Gloved fingers turn this knob to work the valve of a laboratory solvent flask. We need 2,000 a year, and one moulding tool is available. Heights are from the rim of the flask's glass mouth, valve shut.

- It runs on a round right-hand thread outside the glass, 20 x 3 mm and 1 mm deep, from the rim down to -12.8. The thread needs 0.4 mm of play on the diameter: the glass is tooled 0.2 mm smaller and the knob moulded 0.2 mm larger. The mouth is 14 mm across.
- It pushes and pulls a PTFE piston: head 12.5 mm across, from 6 to 9, on a 9.8 mm shank. The head must stay captive for good, yet swivel.
- Push 120 N, pull 70 N, at 0.4 N·m.
- Allow 2 mm of further downward travel for wear.
- The piston's last seal leaves the glass after 17 mm of rise. The thread must hold for at least another turn, so that pressure escapes first.
- Marks on the glass, from -31 down, stay visible.
- Solvent splashes are likely.

Holding the thread for a turn after 17 mm of rise means a skirt threaded to just over 20 mm below the rim. This one starts at -22, which gives 1.6 turns after the head's play, and its open end at -24 stays clear of the marks.

The knob is injection-moulded in PA6, which takes splashes, on a core that unscrews. It is 26 mm across with 0.5° of draft. Eight flutes, 0.6 mm deep, run along the pull for grip, and the skirt keeps about 2 mm of wall behind them. A wider entry, 21 mm, leads it onto the glass.

The roof bears straight on the piston's head. Round the head stands a boss, 12.8 mm inside with a 1.4 mm wall. Its rim is hot-formed under the head into a lip 1.5 mm thick with a 10.2 mm hole; PTFE stands that heat. The boss is moulded 5.95 mm high and ends up at 4.7, which gives the lip its 73 mm³. With 0.2 mm of end play the head swivels, and the pull bears on 41 mm², 1.7 MPa. The boss ends 4.3 mm above the rim, which is the reserve for wear.

The model, in OpenSCAD:

```openscad
// Knob. Heights are from its open end, 24 mm below the rim of the glass mouth.
// Drawn as it sits on the piston, with the thread at its nominal size.
// As it leaves the mould: lip = false, boss_h = 5.95 (stock for the lip), thread_d = 20.2 (play).

$fn = 96;
eps = 0.01;

DRIVE_D = 20;
SHANK_D = 9.8;
HEAD_D = 12.5;  // swivel head
HEAD_H = 3;
EDGE_BREAK = 0.4;
KNOB_D = 26;
KNOB_H = 35.5;
KNOB_EDGE = 2;
DRAFT = 0.5;
FLUTES = 8;
FLUTE_R = 8;
FLUTE_DEPTH = 0.6;
KNOB_ROOF = 2.5;
ROOT_R = 0.6;
ENTRY_D = 21;  // the entry leads the knob onto its thread
ENTRY_H = 2;
BOSS_WALL = 1.4;  // socket for the piston's head
BOSS_BORE = HEAD_D + 0.3;
LIP_D = SHANK_D + 0.4;  // its rim is hot-formed under the head, which stays free to swivel
LIP_H = 1.5;
END_PLAY = 0.2;
ROOF_Z = KNOB_H - KNOB_ROOF;
BOSS_H = HEAD_H + END_PLAY + LIP_H;

thread_d = DRIVE_D;
boss_h = BOSS_H;
lip = true;

r = KNOB_D / 2;
socket = BOSS_BORE / 2;
lean = tan(DRAFT);

function unit(v) = v / norm(v);

// Arc that rounds the left turn at corner p, on the way from a to b.
function fillet(a, p, b, radius, steps = 24) =
    let (
        u = unit(a - p),
        v = unit(b - p),
        half = acos(u * v) / 2,
        centre = p + unit(u + v) * radius / sin(half),
        start = atan2(-u[1], -u[0]) - 90,
        sweep = 180 - 2 * half
    )
    [for (i = [0 : steps])
        let (angle = start + sweep * i / steps)
        centre + radius * [cos(angle), sin(angle)]];

// A face between the axis and the points, counterclockwise; a point's third value rounds its corner.
module half_section(points) {
    last = len(points) - 1;
    corners = concat(
        [[0, points[0][1]]],
        [for (p = points) [p[0], p[1]]],
        [[0, points[last][1]]]
    );
    polygon(concat(
        [corners[0]],
        [for (i = [0 : last])
            each len(points[i]) == 3
                ? fillet(corners[i], corners[i + 1], corners[i + 2], points[i][2])
                : [corners[i + 1]]],
        [corners[last + 2]]
    ));
}

module section() {
    difference() {
        half_section([[r, 0], [r - lean * KNOB_H, KNOB_H, KNOB_EDGE]]);
        half_section([
            // skirt
            [ENTRY_D / 2, -eps],
            [ENTRY_D / 2, 0],
            [thread_d / 2, ENTRY_H],
            [thread_d / 2, ROOF_Z, ROOT_R],
            // boss
            [socket + BOSS_WALL, ROOF_Z, ROOT_R],
            [socket + BOSS_WALL - lean * boss_h, ROOF_Z - boss_h],
            [socket + lean * boss_h, ROOF_Z - boss_h],
            [socket, ROOF_Z, EDGE_BREAK]
        ]);
    }
    if (lip)
        translate([LIP_D / 2, ROOF_Z - boss_h])
            square([socket + BOSS_WALL / 2 - LIP_D / 2, LIP_H]);
}

module knob() {
    difference() {
        rotate_extrude() section();
        for (i = [0 : FLUTES - 1])
            rotate([0, 0, i * 360 / FLUTES])
                translate([r - FLUTE_DEPTH + FLUTE_R, 0, 0])
                    rotate([0, -DRAFT, 0])
                        cylinder(h = 3 * KNOB_H, r = FLUTE_R, center = true);
    }
}

knob();
```
